- Level arm that holds a coder's printhead over a table.
- Datum: the front face of an upright post; distances run forward from it.
- The arm's rear end butts against the post. A corner bracket below holds it with one M5 screw, 17 mm from the post.
- The printhead's clamp fits on the arm's right side with two M4 screws, 38 mm apart. It must slide at least 90 mm and lock anywhere. Its nuts are 7 mm long, with a 5 mm spring tail at one end.
- The front end takes a push-in cap with a peg for a 4.2 mm hole.
- Load: 1 kg, at the very front at worst.
- Set with a hex key; dry indoor use. 400 a year.

Stepless sliding on one side and a bolted bracket below both call for slots, so I use standard 20 x 20 mm T-slot profile in 6063-T6. It is sawn to length and anodised. A solid bar would need both slots milled, with nothing gained.

The length follows from the clamp. With the tails of the 7 mm nuts turned inward, their centres can run from 3.5 mm to 146.5 mm in a 150 mm arm; less the 38 mm between them, that leaves 105 mm of sliding against the 90 mm asked.

At the front the head loads the root with 10 N × 146.5 mm = 1.5 N m, which is light for this section. The slots have a 6.2 mm mouth and open to 11 mm behind lips 1.8 mm thick, which the nuts pull against. The 4.2 mm core hole takes the cap's peg as it is, so the arm needs no drilling at all.

The model, in CadQuery:

```python
"""Head arm."""

import cadquery as cq

MODULE, PROFILE_R, CORE_D = 20, 1.5, 4.2
SLOT_W, SLOT_LIP, SLOT_INNER, SLOT_SHOULDER, SLOT_DEPTH = 6.2, 1.8, 11, 3.4, 6.1
HEAD_ARM_L = 150

half, floor = MODULE / 2, SLOT_INNER / 2 - (SLOT_DEPTH - SLOT_SHOULDER)
side = [(SLOT_W / 2, half + 1), (SLOT_W / 2, half - SLOT_LIP), (SLOT_INNER / 2, half - SLOT_LIP),
        (SLOT_INNER / 2, half - SLOT_SHOULDER), (floor, half - SLOT_DEPTH)]
slot = cq.Workplane("XY").polyline([(-x, y) for x, y in side] + side[::-1]).close().extrude(HEAD_ARM_L)

arm = (
    cq.Workplane("XY")
    .rect(MODULE, MODULE)
    .extrude(HEAD_ARM_L)
    .edges("|Z")
    .fillet(PROFILE_R)
    .faces(">Z")
    .workplane(origin=(0, 0, HEAD_ARM_L))
    .hole(CORE_D)
)
for turn in (0, 90, 180, 270):
    arm = arm.cut(slot.rotate((0, 0, 0), (0, 0, 1), turn))

result = arm
```
